Customers want to earth their own equipment at the back of the robot, with up to two ring lugs on M5 bolts and straps of 2.5 mm² copper. The piece that takes them stands upright on two round spacers, 8 mm across and 8 mm high, held by M4 screws 56 mm apart on a plated steel panel; the current returns through those screws and spacers. There is room for 28 by 100 mm round the middle of the screws. It sees coolant mist. Yearly need: 500.

The bar has to conduct, take two bolts and stay clean enough for contact. Mild steel does that if it is thick enough. At a 5.5 mm bolt hole a bar 16 mm wide and 3 mm thick keeps (16 − 5.5) × 3 = 31.5 mm². Steel conducts about an eighth as well as copper, so that matches roughly 4 mm² of copper, more than the 2.5 mm² strap.

It is laser-cut to 16 by 74 mm with 2 mm corners. The two 4.5 mm holes for the panel screws are 56 mm apart, and the bolt holes lie between them, 20 mm apart, so that two lugs fit side by side. The 8 mm gap behind leaves room for a bolt head or nut.

The finish is zinc, without paint, because the lugs and spacers must touch metal.

The part in build123d (millimetres):

```python
"""Earth bar."""

import math
from typing import NamedTuple
from build123d import *

CUT = Mode.SUBTRACT
PITCH = {3: 0.5, 4: 0.7, 5: 0.8, 6: 1, 8: 1.25, 10: 1.5, 12: 1.75}  # ISO 261 coarse
CLEARANCE = {3: 3.4, 4: 4.5, 5: 5.5, 6: 6.6, 8: 9, 10: 11}  # ISO 273 medium
COUNTERBORE = {3: 6.5, 4: 8, 5: 10, 6: 11, 8: 15, 10: 18}
FLAT_HEAD = 2.24  # ISO 10642: head over thread diameter


class Holes(NamedTuple):
    way: str
    level: float
    at: list
    d: float
    depth: float
    kind: str = "drill"  # or "ream", "tap", "tap through"
    sunk: tuple = ()  # counterbore: diameter, depth
    cone: float = 0  # diameter of a 90 degree countersink
    fine: float = 0  # pitch of a fine thread

    @property
    def pitch(self):
        return self.fine or PITCH[self.d]


def polar(r, angle, at=(0, 0)):
    return (at[0] + r * math.cos(math.radians(angle)), at[1] + r * math.sin(math.radians(angle)))


def circle(pcd, count, start=0, at=(0, 0)):
    return [polar(pcd / 2, start + 360 * k / count, at) for k in range(count)]


def corners(a, b, at=(0, 0)):
    return [(at[0] + i * a, at[1] + j * b) for i, j in ((1, 1), (-1, 1), (-1, -1), (1, -1))]


def clear(way, level, at, m, depth, sunk=0, flat=False):
    return Holes(way, level, at, CLEARANCE[m], depth, sunk=(COUNTERBORE[m], sunk) if sunk else (), cone=FLAT_HEAD * m if flat else 0)


def spot(way, level, at=(0, 0)):
    return Vector({"x": (level, at[0], at[1]), "y": (at[0], level, at[1]), "z": (at[0], at[1], level)}[way[-1]])


def toward(way):
    return spot(way, -1 if way[0] == "-" else 1)


def seated(way, level, at=(0, 0), turn=0):
    """The place of a unit whose z looks that way; its x points turn degrees round from the first coordinate."""
    return Plane(spot(way, level, at), x_dir=spot(way, 0, polar(1, turn)), z_dir=toward(way)).location


EARTH_HALF = (8, 37)
EARTH_SCREWS = 28
SHEET = 3


def outline(points, axis="z", level=0):
    """A face across that axis from corners, some of them rounded."""
    flat, ends = [spot(axis, level, p) for p in points], []
    for k, p in enumerate(points):
        here, r = flat[k], p[2] if len(p) > 2 else 0
        back, on = (flat[k - 1] - here).normalized(), (flat[(k + 1) % len(flat)] - here).normalized()
        half = math.radians(back.get_angle(on)) / 2
        reach = r / math.tan(half)
        ends.append((here + back * reach, here + (back + on).normalized() * (r / math.sin(half) - r), here + on * reach) if r else (here,))
    edges = []
    for k, end in enumerate(ends):
        if (end[0] - ends[k - 1][-1]).length > 1e-6:
            edges.append(Edge.make_line(ends[k - 1][-1], end[0]))
        if len(end) == 3:
            edges.append(Edge.make_three_point_arc(*end))
    return Face(Wire(edges))


def turned(profile, axis="z", at=(0, 0)):
    return Solid.revolve(outline(profile, "y"), 360, Axis.Z).moved(seated(axis, 0, at))


def hole_profile(h):
    r, top = h.d / 2, []
    if h.sunk:
        top = [(h.sunk[0] / 2, 0), (h.sunk[0] / 2, -h.sunk[1]), (r, -h.sunk[1])]
    elif h.cone:
        top = [(h.cone / 2, 0), (r, r - h.cone / 2)]
    bottom = [(r, -h.depth), (0, -h.depth)]
    if h.kind == "tap":  # the core hole goes two pitches deeper than the thread
        core, deep = r - h.pitch / 2, h.depth + 2 * h.pitch
        bottom = [(r, -h.depth), (core, -h.depth), (core, -deep), (0, -deep)]
    return [(0, 0), *(top or [(r, 0)]), *bottom]


def holes(*patterns):
    return [cutter.moved(seated(h.way, h.level, p)) for h in patterns for cutter in [turned(hole_profile(h))] for p in h.at]


def flat_piece(points, thickness, *cuts):
    with BuildPart() as piece:
        with BuildSketch():
            add(outline(points))
        extrude(amount=thickness)
        add(list(cuts), mode=CUT)
    return piece.part


result = flat_piece([(*p, 2) for p in corners(*EARTH_HALF)], SHEET, *holes(clear('+z', SHEET, circle(2 * EARTH_SCREWS, 2, 90), 4, SHEET), Holes('+z', SHEET, circle(20, 2, 90), 5.5, SHEET)))
```
